A robot picks aluminium blanks from a tray that lies in the top of a stacking tote. Please design the tray.

Use the tote's centre as datum. Its rim has a recess of 291 x 461 mm with 8 mm corners, 4 mm deep. Inside it the tote is open, 275 x 445 mm, so the tray rests only on a narrow ledge all round.

It holds ten blanks of 110 x 60 x 20 mm, 0.35 kg each, with 8 mm corner radii. They lie flat, their long side across the tote. The robot goes to fixed positions: two columns 136 mm apart and five rows 76 mm apart, centred on the datum. Each blank must lie within 1 mm of its place, lengthwise and crosswise. The gripper takes it by its ends and needs at least 12 mm of its height free above the tray.

Blanks drip coolant and have sharp edges, and they must not be scratched. Trays are changed when the blank changes. 200 a year.

The tray changes with the blank, so I want no mould. It is routed from 15 mm acetal sheet on the vacuum table. Acetal hardly swells in coolant, and it is softer than the blanks, so it doesn't mark them.

The outline is 290 x 460 mm with 8 mm corners, which leaves 0.5 mm a side in the tote's recess. Ten pockets of 110.6 x 60.6 mm hold the blanks with 0.3 mm of play a side. Together that is 0.8 mm each way, inside the 1 mm allowed. Their 8 mm corners match the blanks and let a stout cutter do the work.

Pockets are 6 mm deep. The blank then stands 14 mm proud for the gripper, and a 9 mm floor remains. Tray and blanks weigh about 5.8 kg. Even a strip as thin as the floor, spanning the 275 mm opening, would sag only some 0.2 mm under its share.

In blind pockets coolant would stand up to 6 mm deep round the blanks, and keep chips there that can scratch them. So each pocket has two 10 mm holes right through the sheet, centred on the middles of its short sides. About half of each hole lies open beside the blank, and the coolant runs down into the tote. The outer holes clear the tote's ledge by some 9 mm.

CAD program (FreeCAD, mm):

```python
"""Part tray."""

import FreeCAD as App
import Part
from FreeCAD import Vector

TOTE_W = 300
TOTE_L = 470
TOTE_RIB = 10
TRAY_T, POCKET_DEEP, POCKET_PLAY = 15, 6, 0.6
DRAIN_D = 10
BLANK_W = 110
BLANK_L = 60
BLANK_R = 8
BLANK_PITCH = (136, 76)
BLANK_GRID = (2, 5)
BLANK_SPOTS = [
    Vector(
        (i - (BLANK_GRID[0] - 1) / 2) * BLANK_PITCH[0],
        (j - (BLANK_GRID[1] - 1) / 2) * BLANK_PITCH[1],
        0,
    )
    for i in range(BLANK_GRID[0])
    for j in range(BLANK_GRID[1])
]


def rounded_box(width, length, height, radius):
    """Box centred on the Z axis, standing on XY, with rounded upright edges."""
    box = Part.makeBox(width, length, height, Vector(-width / 2, -length / 2, 0))
    uprights = [e for e in box.Edges if abs(e.Length - height) < 1e-6]
    return box.makeFillet(radius, uprights)


def make_part_tray():
    tray = rounded_box(TOTE_W - TOTE_RIB, TOTE_L - TOTE_RIB, TRAY_T, 8)

    # drains, half open beside the blank's ends
    drains = [
        Part.makeCylinder(DRAIN_D / 2, TRAY_T, spot + Vector(side * (BLANK_W + POCKET_PLAY) / 2, 0, 0))
        for spot in BLANK_SPOTS
        for side in (-1, 1)
    ]
    tray = tray.cut(Part.makeCompound(drains))

    pocket = rounded_box(BLANK_W + POCKET_PLAY, BLANK_L + POCKET_PLAY, POCKET_DEEP, BLANK_R)
    pockets = [pocket.translated(spot + Vector(0, 0, TRAY_T - POCKET_DEEP)) for spot in BLANK_SPOTS]
    return tray.cut(Part.makeCompound(pockets))


result = make_part_tray()
Part.show(result)
```
